- Joins a drone's cargo rack to the slide mount above it. Datum: plate centre, x lengthwise, y across.
- Above: a mount foot, 86 x 51 mm. Eight M5 screws come down at (±37, ±10.5) and (±29, ±15.5).
- Below: four blocks, each 20 x 26 mm, centred at (±81, ±29.5). They take M5 screws from above at y = ±22 and ±37.
- Also below: a controller lid, 74 x 105 mm, held by M3 screws from underneath at (±41.5, ±47).
- Worst load: the two blocks at one end pull 2.5 kN down together and twist the plate about x with 200 N m.
- Room: 210 x 125 mm.
- Outdoors, -25 to 55 °C, rain. Low mass matters.
- 300 a year.

The load crosses from the blocks to the mount's outer screws, 44 mm away. With 6 mm thickness and 100 mm of width left beside two holes, bending gives 2.5 kN x 44 mm / 600 mm³ = 183 MPa. The twist adds 3 x 200 N m / (100 x 6² mm³) = 167 MPa of shear, so the combined stress is about 340 MPa. That would yield 6061 at about 275 MPa. 7075 yields at about 500 MPa.

The plate is flat, so it is cut from sheet by water jet, then drilled, tapped and anodised against the rain. A laser would leave fine cracks along the edges of 7075. At 190 x 110 mm it covers all four blocks and the lid. The block screws pass through 5.3 mm holes. The mount and controller screws thread into the plate itself, which saves loose nuts.

A 36 mm square window removes metal under the mount's foot, inside the screw pattern. Its corners have 8 mm radii.

The part in build123d (millimetres):

```python
"""Top plate."""

from build123d import *

CLEAR = {3: 3.4, 4: 4.3, 5: 5.3}
TRUSS_X = 81
PLATE_L = 190
PLATE_W = 110
PLATE_T = 6
BLOCK_Y = 29.5
BLOCK_PITCH = 15
DOVETAIL_SCREWS = [(i * x, j * y) for x, y in ((37, 10.5), (29, 15.5)) for i in (-1, 1) for j in (-1, 1)]
TOP_SCREWS = [(i * TRUSS_X, j * BLOCK_Y + k * BLOCK_PITCH / 2) for i in (-1, 1) for j in (-1, 1) for k in (-1, 1)]
CASE_SCREWS = [(x, y) for x in (-41.5, 41.5) for y in (-47, 47)]


def rods(plane, points, d, length):
    """Cylinders that stand on a plane, or go into it if the length is negative."""
    way = plane.z_dir * (1 if length > 0 else -1)
    return [Solid.make_cylinder(d / 2, abs(length), Plane(plane.from_local_coords(p), z_dir=way)) for p in points]


def holes(plane, points, d, length):
    add(rods(plane, points, d, length), mode=Mode.SUBTRACT)


with BuildPart() as plate:
    with BuildSketch():
        RectangleRounded(PLATE_L, PLATE_W, 3)
        RectangleRounded(36, 36, 8, mode=Mode.SUBTRACT)  # lightening window under the dovetail
    extrude(amount=PLATE_T)
    holes(Plane.XY, TOP_SCREWS, CLEAR[5], PLATE_T)
    holes(Plane.XY, DOVETAIL_SCREWS, 5, PLATE_T)
    holes(Plane.XY, CASE_SCREWS, 3, PLATE_T)

result = plate.part
```
